At the top of a rover's folding mast, a thin camera plate, 152 x 144 mm, needs a stiff support that joins it to a 25 mm square aluminium socket below. From the mast's centre, the plate has 5.5 mm holes at 24 and 42 mm in each of four directions at right angles. A landing block hangs under the support on the side towards the rover, its two M5 threads at the same 24 and 42 mm and its near end 16.5 mm from the centre. When the mast is folded, a buffer pushes on the block with up to about 80 N, nearly square to the mast, 43 mm from the centre and 29 mm below the support. An aerial lead comes up through the centre in a bush for an 8 mm hole. The camera weighs 1 kg. One support a year is needed, and it should be light, since it sits on top of the mast.

Only the four rows of holes need backing, so the shape is a cross: 100 mm over its arms, each 20 mm wide, laser-cut from 8 mm 6061-T6 plate. A 35 mm square in the middle leaves a 5 mm ledge round the 25 mm socket for a fillet weld. The landing block starts 4 mm from the socket, so the weld's legs must be no more than 3 mm on that side, or the block will not seat.

The thickness comes from the threads. Six holes, on three arms, are tapped M5 right through, and 8 mm gives 1.6 diameters of thread without nuts. The two holes on the landing block's arm are 5.5 mm clearance, because screws from above pass through into the block and clamp plate, arm and block together.

That arm also takes the buffer's push. It is bent in its own plane by 80 N × 25 mm = 2 N m, about 4 MPa, and twisted by 80 N × 33 mm = 2.6 N m, about 8 MPa in shear. The heat of the weld softens the middle, but at these stresses it does not matter. The centre has an 8 mm hole for the lead's bush.

The part in build123d (millimetres):

```python
"""Head spider."""

import math
from build123d import *

TUBE = 25
CLEAR = {3: 3.4, 4: 4.5, 5: 5.5, 6: 6.6, 8: 9}
PITCH = {3: 0.5, 4: 0.7, 5: 0.8, 6: 1, 8: 1.25}
BUSH_HOLE = 8
SPIDER, SPIDER_ARM, SPIDER_T, SPIDER_HOLES = 100, 20, 8, (24, 42)
Z = Vector(0, 0, 1)
UP = (Align.CENTER, Align.CENTER, Align.MIN)


def on(point, z_dir=Z, x_dir=None):
    """A place at point whose z axis runs along z_dir."""
    return Location(Plane(origin=point, x_dir=x_dir, z_dir=z_dir))


def polar(r, angle):
    return r * math.cos(math.radians(angle)), r * math.sin(math.radians(angle))


def hole(at, along, d, depth, **more):
    """A jig-drilled hole; more gives its tap, reamer or countersink."""
    return {"at": list(at), "along": list(along), "d": d, "depth": depth, **more}


def tapped(at, along, m, depth, through=False):
    return hole(at, along, m - PITCH[m], depth + 4 * PITCH[m], tap=m, tap_depth=depth + (2 * PITCH[m] if through else 0))


def drill(holes):
    """Cuts holes in the part that is being built; threads are drawn at their major diameter."""
    with BuildPart(mode=Mode.PRIVATE) as tools:
        for h in holes:
            with Locations(on(h["at"], h["along"])):
                Cylinder(h.get("ream", h["d"]) / 2, h["depth"], align=UP)
                if "tap" in h:
                    Cylinder(h["tap"] / 2, h["tap_depth"], align=UP)
                if "countersink" in h:
                    Cone(h["countersink"] / 2, 0, h["countersink"] / 2, align=UP)
    add(tools.part, mode=Mode.SUBTRACT)


def punch(points, d):
    with Locations(*points):
        Circle(d / 2, mode=Mode.SUBTRACT)


SPIDER_SCREWS = [(round(x), round(y)) for a in (0, 90, 180, 270) for x, y in (polar(r, a) for r in SPIDER_HOLES)]
SPIDER_DRILLING = [tapped((x, y, SPIDER_T), -Z, 5, SPIDER_T, True) for x, y in SPIDER_SCREWS[2:]] + [hole((x, y, SPIDER_T), -Z, CLEAR[5], SPIDER_T + 3) for x, y in SPIDER_SCREWS[:2]]


def spider_flat():
    with BuildSketch() as flat:
        Rectangle(SPIDER, SPIDER_ARM)
        Rectangle(SPIDER_ARM, SPIDER)
        Rectangle(TUBE + 10, TUBE + 10)
        fillet(flat.vertices(), 3)
        punch([(0, 0)], BUSH_HOLE)
    return flat.sketch


with BuildPart() as spider:
    extrude(spider_flat(), amount=SPIDER_T)
    drill(SPIDER_DRILLING)

result = spider.part
```
